- Carries an amplifier board and shades its four photodiodes in a laser receiver.
- Datum: the board's front face, x towards the light; y from the board's middle; z from the bench.
- Beams at y ±5 and ±15, z 6.5, each 0.6 mm across. Their optics are laid on the bench after this part is screwed down.
- Photodiodes stand 0.5 mm off the board: flange 5.4 mm, can 4.7 mm, lens 4 mm across, lens tip at x 6.7. The cans are live and must touch nothing; their solder joints need air.
- Board: 50 x 18 x 1.6 mm, held by M2x5 screws at y ±22, z 6.5. It reaches from z -2.5 to 15.5, past the bench's edge.
- Bench: it begins at x 1; a shoulder at x 10 stops the part; M2.5 threads at x 5, y ±10, for 16 mm screws that should enter 4 mm.
- The lid is at z 16.5.
- Stray red light must be absorbed; 15 to 30 °C.
- One per head, so 150 a year.

Shading and a flat seat are the task, so this is a milled bar of aluminium 6061-T6, anodised black: 10 x 50 x 15.5 mm.

Each diode looks through its own 5.8 mm bore. The can keeps 0.55 mm of air all round. The lens tip ends 3.3 mm behind the front face, which cuts off light from the side.

A channel 38 mm wide and 1.5 mm deep clears flanges and solder joints. The board lies on the two 6 mm lands at its ends, where M2 threads hold it. Lands, channel, bores and the board's threads are cut in one set-up, so the bores line up with the diodes. The beams belong to the bench, where the 2.9 mm screw holes leave the part 0.2 mm of play each way along y. There are no beams yet to set it by when the screws are tightened, but it needs no setting: a 0.6 mm beam that is 0.2 mm off reaches 0.5 mm from the middle of the lens, which has a radius of 2 mm.

The M2.5 screws stand between the diode bores. Their heads sit 12 mm above the bench in 5 mm counterbores, which leaves 4 mm of a 16 mm screw for the thread. Only 0.65 mm of metal remains between screw hole and diode bore. That is thin, but the screw's force passes down the solid metal around it.

CAD program (CadQuery, mm):

```python
"""Detector holder. The bores shade the photodiodes; the board lies on the two end lands."""

import cadquery as cq

CLEAR = {2: 2.4, 2.5: 2.9, 3: 3.4, 4: 4.5}
CORE = {2: 1.6, 2.5: 2.05, 3: 2.5}
CBORE = {2.5: 5, 4: 8}
TAP_DEPTH = 5.5
BASE_Z = 4.5  # underside of the laser head; it drops out of this part's sizes
BEAM_Z = BASE_Z + 21
PRISM, PLATE_T, CUBE = 10, 1, 30
HALF_STEP = (PRISM + PLATE_T) / 2  # from a prism to a plate
OPTICS_Z = BEAM_Z - PRISM / 2
FROM_CUBE = (CUBE + PLATE_T) / 2
JOIN_Y = -FROM_CUBE - HALF_STEP
DIODE_YS = [JOIN_Y + (i - 1) * PRISM for i in range(4)]
STEP_Z = OPTICS_Z - 1.5  # the bench's face under this part
UNIT_H, UNIT_SEAT = 15.5, 12
DETECTOR_Y = sum(DIODE_YS) / 4
DETECTOR_L, DETECTOR_W = 10, 50
CHANNEL_W, CHANNEL_DEPTH = 38, 1.5
DIODE_BORE = 5.8
DIODE_OFFSETS = [y - DETECTOR_Y for y in DIODE_YS]
DETECTOR_SCREWS = [(DETECTOR_L / 2, y) for y in (-PRISM, PRISM)]
BOARD_SCREWS = (-22, 22)
FROM_REAR = (False, True, False)

axis_z = BEAM_Z - STEP_Z
diode_points = [(y, axis_z) for y in DIODE_OFFSETS]
board_points = [(y, axis_z) for y in BOARD_SCREWS]

channel = cq.Workplane("XY").box(CHANNEL_DEPTH, CHANNEL_W, UNIT_H, centered=FROM_REAR)
holder = (
    cq.Workplane("XY")
    .box(DETECTOR_L, DETECTOR_W, UNIT_H, centered=FROM_REAR)
    .cut(channel)
    .copyWorkplane(cq.Workplane("YZ"))
    .pushPoints(diode_points)
    .circle(DIODE_BORE / 2)
    .cutThruAll()
    .copyWorkplane(cq.Workplane("YZ"))
    .pushPoints(board_points)
    .circle(CORE[2] / 2)
    .cutThruAll()
    .copyWorkplane(cq.Workplane("YZ"))
    .pushPoints(board_points)
    .circle(2 / 2)
    .cutBlind(TAP_DEPTH)
    .copyWorkplane(cq.Workplane("XY", origin=(0, 0, UNIT_H)))
    .pushPoints(DETECTOR_SCREWS)
    .cboreHole(CLEAR[2.5], CBORE[2.5], UNIT_H - UNIT_SEAT)
)

result = holder
```
